Two battery packs stand one behind the other in the nose of our drone, and they need a floor. Each weighs 2.6 kg and measures 132 wide, 75 long and 132 high, in mm.

Take the front face of the rear frame as zero and measure forward. The packs occupy 20 to 95 and 95 to 170. The rear frame is 4 thick and has two slots for the floor, 30.2 x 3.2, centred 40 either side of the middle. The front frame stands from 137.5 to 140.5; its opening is 134 wide, and the floor rests on its lower edge. An upright stop, with a tab 30 wide and 3 thick, has to stand at 171.6. Straps 16 wide go round packs and floor at 51 and 126. At 177 the hull leaves about 50 either side.

A hard landing presses the packs down with 7 g, about 360 N in all. 150 a year.

This is a flat plate with slots and tabs, so it is laser-cut from 3 mm birch plywood, the thickness that the frame's slots take.

Between the frames it is 152 wide. Two 30 mm tabs enter the rear frame; if they took half of the 360 N, the shear would be 180 / (2 x 30 x 3) = 1 MPa. Ahead of the front frame the floor goes on as a tongue, 132 wide to pass the opening, and tapers to 60 to stay clear of the hull. It ends just past the slot for the stop.

Notches 17 wide let the straps run down close beside the packs and keep them from creeping lengthwise. Two 40 mm holes save weight under the middle. The packs meet at 95, right above them, so the floor itself has to bear the bending there. With the 360 N spread evenly from 20 to 170, the rear frame takes 360 x 44 / 139 = 114 N. At the middle of the holes, 89 from zero, the moment is 114 x 89 - 2.4 x 69² / 2 = 4430 N mm. The width left is 152 - 80 = 72, which gives 4430 / (72 x 3² / 6) = 41 MPa. Three-ply birch bears about 65 MPa along its face grain and only some 10 across it, so the face grain must run lengthwise.

The part in OpenSCAD (millimetres):

```openscad
// Battery floor. y points forward, and the brief's zero, the front face of the rear frame, lies at y = 210; z = 0 is the middle of the plate's thickness.

$fn = 96;

PLY = 3;  // birch, varnished
THICK_PLY = 4;
PLAY = 0.1;  // on each side of a slot or a glued edge
NOSE_FRAME_Y = 349;
GEAR_FRAME_Y = 208;
FLOOR_HALF = 76;
TAB = 30;
TAB_X = 40;
BATTERY = [132, 75, 132];
BATTERY_FRONT = 380;
BATTERY_Y = [for (k = [0, 1]) BATTERY_FRONT - BATTERY[1] / 2 - k * (BATTERY[1] + PLAY)];
STRAP = [16, 1.2];
STRAP_Y = -6;  // from a pack's middle
BATTERY_STOP = [60, 24];

STOP_Y = BATTERY_FRONT + PLAY + PLY / 2;

front = NOSE_FRAME_Y - PLY / 2 - PLAY;
rear = GEAR_FRAME_Y + THICK_PLY / 2 + PLAY;

// A slot for what is width by height.
module slot(width, height) {
    square([width + 2 * PLAY, height + 2 * PLAY], center = true);
}

module window(x0, y0, x1, y1, r = 10) {
    offset(r = r)
        translate([x0 + r, y0 + r])
            square([x1 - x0 - 2 * r, y1 - y0 - 2 * r]);
}

module pair(x, y) {
    for (side = [1, -1])
        translate([side * x, y])
            children();
}

module floor_outline() {
    difference() {
        union() {
            window(-FLOOR_HALF, rear, FLOOR_HALF, front, 2);
            polygon([
                [-BATTERY[0] / 2, front - 1],
                [BATTERY[0] / 2, front - 1],
                [BATTERY[0] / 2, front + 2 * PLY],
                [BATTERY_STOP[0] / 2, STOP_Y + 6],
                [-BATTERY_STOP[0] / 2, STOP_Y + 6],
                [-BATTERY[0] / 2, front + 2 * PLY]
            ]);
            pair(TAB_X, rear)
                square([TAB, 2 * THICK_PLY], center = true);
        }

        // the straps lie in these notches
        for (y = BATTERY_Y)
            pair(FLOOR_HALF, y + STRAP_Y)
                square([2 * (FLOOR_HALF - BATTERY[0] / 2 - PLAY), STRAP[0] + 1], center = true);

        pair(TAB_X - 10, (BATTERY_Y[0] + BATTERY_Y[1]) / 2 + STRAP_Y)
            circle(r = 20);

        translate([0, STOP_Y])
            slot(TAB, PLY);
    }
}

linear_extrude(height = PLY, center = true)
    floor_outline();
```
